Background: a long hollow steel wall carries one guide rail of a large measuring machine. This part is the cross wall inside it.
- Measured from the wall's outer front face, the front plate takes up 0 to 12.7 and the back plate starts at 587.3.
- The sole's upper face and the top plate's underside are 1,000.2 apart.
- It is welded to the sole, the top and the front plate. The back plate closes the wall afterwards.
- Worst case: take one bridge foot's whole 46 kN straight down on a single cross wall, centred 208 behind the outer front face.
- The finished wall is craned into place, so spare weight should go.
- Dry indoor hall.
- 24 a year.

The neighbours fix the outline at 574.6 by 1,000.2. What is left to choose is the thickness and how much of the middle to take out. I cut it from 12.7 S235 plate, the same as the wall's front and back, so it comes off the same sheets and welds with the same settings.

The load can run down the sides, so the middle can go. A window of 260 by 560 saves 14 kg. In front of it a strip of 157.3 remains, and most of the load comes down there. If that strip took all of it, the plain compression would be 46,000 / (157.3 x 12.7) = 23 MPa. The load is centred 117 behind the strip's middle, so bending would add 46,000 x 117 / (12.7 x 157.3² / 6) = 103 MPa. Together that is 126 MPa, a little over half of this steel's yield strength of 235. Corner radii of 80 keep the cut-out free of sharp notches. Full-width bands of 220 remain above and below the window, where the load enters from the top plate and leaves into the sole.

The part in build123d (millimetres):

```python
"""Wall rib."""

from build123d import *

HEAVY = 12.7
SEAT = 25.4
RAIL_H = 210
RAIL_TOP = 1350
PACKER_T = 9
WALL_Z, WALL_TOP = 80, RAIL_TOP - RAIL_H - PACKER_T
WALL_W = 600
CASE_T = 63


def poly(*points):
    with BuildSketch() as sketch:
        turn = sum(a[0] * b[1] - a[1] * b[0] for a, b in zip(points, points[1:] + points[:1]))
        Polygon(*(points if turn > 0 else points[::-1]), align=None)
    return sketch.sketch


def rect(x0, y0, x1, y1):
    return poly((x0, y0), (x1, y0), (x1, y1), (x0, y1))


def oblong(length, width, radius=0, at=(0, 0)):
    with BuildSketch() as sketch:
        with Locations(at):
            RectangleRounded(length, width, radius) if radius else Rectangle(length, width)
    return sketch.sketch


def window(length, width, at=(0, 0), radius=20):
    extrude(oblong(length, width, radius, at), CASE_T, mode=Mode.SUBTRACT)


height = WALL_TOP - WALL_Z - 2 * SEAT
with BuildPart() as rib:
    extrude(rect(HEAVY, 0, WALL_W - HEAVY, height), HEAVY)
    window(260, 560, (WALL_W / 2, height / 2), 80)

result = rib.part
```
